We need the sheet for a servo motor's stator: twelve teeth round a 33 mm bore, in a stack 22.4 mm long. Each tooth is to be wound by itself, with 96 turns of wire 0.41 mm over its enamel, before the twelve are joined into a ring.

All radii are from the motor's axis. The ring is shrunk into a 55 mm housing bore with 0.07 mm of interference. A 2 mm dowel in the housing reaches in to radius 26.8 and must find its place in whichever tooth faces it. An end insulator locates on each tooth with a peg 1.4 mm across and 2 mm long, at radius 25.2 on the tooth's centreline.

The rotor has ten poles and turns at 3,000 rpm, so the field alternates at 250 Hz. The magnets send about 0.12 mWb through each tooth. We build 60,000 motors a year.

At 250 Hz the iron must be thin, so I use 0.35 mm M270-35A: 64 sheets a tooth, 768 a motor. A progressive die blanks, stacks and bonds them.

The sheet is one tooth with its twelfth of the ring, open on both sides for the winding. The tooth is 4.6 mm wide: 0.12 mWb over 4.6 × 22.4 mm is about 1.2 T, which leaves room for the coil's own field. The shoe spans 23° of the 30° pitch and leaves a slot mouth of 2 mm.

A round tongue on one side enters a groove on the next tooth. Its middle lies 0.34 mm past the joint, so the neck is narrower than the tongue and the teeth can't pull apart; they slide together along the axis. The tongue's radius is 0.02 mm less than the groove's.

Every back has a 2.1 mm groove down to radius 26.65, so any tooth takes the dowel. The peg gets a 1.5 mm hole.

The part in build123d (millimetres):

```python
"""Stator lamination."""

import math
from build123d import *

DOWEL_D, DOWEL_PLAY = 2, 0.1  # ISO 2338 m6: driven into a reamed hole of the housing, loose in what it clocks
SLOTS = 12
LAM_T = 0.35
STATOR_D, SHRINK_FIT, STATOR_BORE = 55, 0.07, 33  # the fit loses 0.04 at 100 C
TOOTH_W, SHOE_X, YOKE_X, SHOE_ANGLE, SHOE_TIP = 4.6, 17.6, 24.2, 11.5, 0.65
TONGUE_R, TONGUE_AT, TONGUE_LEAD = 0.6, 26.3, 0.75  # its middle lies so many degrees past the joint, which undercuts it as a dovetail
PEG_D = 1.5
PEG_X = 25.2
BACK_GROOVE_R = 26.65


def polar(r, angle):
    return r * math.cos(math.radians(angle)), r * math.sin(math.radians(angle))


def lean(height, angle):
    return height * math.tan(math.radians(angle))


def tooth_section():
    """One tooth with its twelfth of the yoke: a dovetail tongue on one side, its groove on the other, and a groove in the back for the dowel."""
    half, r, y = 180 / SLOTS, (STATOR_D + SHRINK_FIT) / 2, TOOTH_W / 2
    tip, back, joint = polar(STATOR_BORE / 2, SHOE_ANGLE), polar(STATOR_BORE / 2 + SHOE_TIP, SHOE_ANGLE), (YOKE_X, lean(YOKE_X, half))
    with BuildSketch() as section:
        with BuildLine():
            for s in (1, -1):
                Polyline(*[(a, s * b) for a, b in (tip, back, (SHOE_X, y), (YOKE_X, y), joint, polar(r, half))])
            CenterArc((0, 0), r, -half, 2 * half)
            CenterArc((0, 0), STATOR_BORE / 2, -SHOE_ANGLE, 2 * SHOE_ANGLE)
        make_face()
        with Locations(polar(TONGUE_AT, TONGUE_LEAD + half)):
            Circle(TONGUE_R - 0.02)
        with Locations(polar(TONGUE_AT, TONGUE_LEAD - half)):
            Circle(TONGUE_R, mode=Mode.SUBTRACT)
        with Locations((BACK_GROOVE_R, 0)):
            RectangleRounded(2, DOWEL_D + DOWEL_PLAY, 0.2, align=(Align.MIN, Align.CENTER), mode=Mode.SUBTRACT)
        with Locations((PEG_X, 0)):
            Circle(PEG_D / 2, mode=Mode.SUBTRACT)
    return section.sketch


with BuildPart() as lamination:
    extrude(tooth_section(), amount=LAM_T, dir=(0, 0, 1))

result = lamination.part
```
